- Upright guide along which a paint nozzle is set by hand and clamped.
- Datum: the middle of the nozzle block when it stands 35 mm below its upper stop.
- Mounting: two M5 threads, 96 mm below and 72 mm above the datum.
- Nozzle block: bears on the front face over a 30 mm width. Two 6 mm pins, 13 mm above and below its middle, and an M6 clamp stud between them pass through to a plate 22 mm wide behind.
- Travel: 35 mm up and 65 mm down, with a firm stop at both ends.
- Load: block and valves weigh 0.7 kg; 20 N with bumps. The clamp squeezes with about 830 N.
- Paint dries on it and is scraped off.
- Yearly quantity: 400.

Scraping would soon take the paint off a coated guide, and loose coating under a clamp lets it slip. So this is bare 304 stainless, 3.04 mm thick and cut flat by laser.

One slot does three jobs: it guides the pins, passes the clamp stud and stops the travel. It is 6.3 mm wide for 6 mm pins. Its length is 100 mm of travel + 26 mm between the pins + 6 mm of pin = 132 mm, so the pins meet its ends exactly at the limits.

The strip is 30 mm wide, which leaves almost 12 mm of bearing face for the block on each side of the slot. With friction of 0.15 on two faces the clamp holds 830 x 0.15 x 2 = 250 N, against 20 N. At 186 mm long it has 12 mm of metal between the slot and the lower screw hole.

The part in FreeCAD (millimetres):

```python
"""Nozzle rail. About the nozzle block's middle (MANIFOLD_Z), y up; the ends of its slot stop the guide pins."""

import FreeCAD as App
import Part
from FreeCAD import Vector

PLATE = 3.04
CLEAR = {3: 3.4, 4: 4.5, 5: 5.5, 6: 6.6, 8: 9}
NOZZLE_DOWN = 65
NOZZLE_UP = 35
NOZZLE_RAIL_WIDTH = 30
NOZZLE_RAIL_SCREWS = (164, 332)
MANIFOLD_Z = 260
GUIDE_PIN_D = 6
GUIDE_PIN_Z = 13
GUIDE_SLOT = 6.3


def holes(places, d, reach=8):
    """Holes through one wall, along the z axis of each place."""
    return [Part.makeCylinder(d / 2, 2 * reach, Vector(x, y, -reach)) for x, y in places]


def slot(y, centres, width, depth):
    """A round-ended slot along the y axis, about y."""
    r = width / 2
    y0, y1 = y - centres / 2, y + centres / 2
    a, b = Vector(r, y0, 0), Vector(r, y1, 0)
    c, d = Vector(-r, y1, 0), Vector(-r, y0, 0)
    outline = Part.Wire([
        Part.LineSegment(a, b).toShape(),
        Part.Arc(b, Vector(0, y1 + r, 0), c).toShape(),
        Part.LineSegment(c, d).toShape(),
        Part.Arc(d, Vector(0, y0 - r, 0), a).toShape(),
    ])
    return Part.Face(outline).extrude(Vector(0, 0, depth))


low, high = (z - MANIFOLD_Z for z in NOZZLE_RAIL_SCREWS)
rail = Part.makeBox(NOZZLE_RAIL_WIDTH, high - low + 18, PLATE, Vector(-NOZZLE_RAIL_WIDTH / 2, low - 9, 0))
corners = [e for e in rail.Edges if e.BoundBox.ZLength > PLATE / 2]
rail = rail.makeFillet(4, corners)
rail = rail.cut(slot((NOZZLE_UP - NOZZLE_DOWN) / 2, NOZZLE_UP + NOZZLE_DOWN + 2 * GUIDE_PIN_Z + GUIDE_PIN_D - GUIDE_SLOT, GUIDE_SLOT, PLATE))
rail = rail.cut(holes([(0, low), (0, high)], CLEAR[5]))

result = rail
Part.show(result)
```
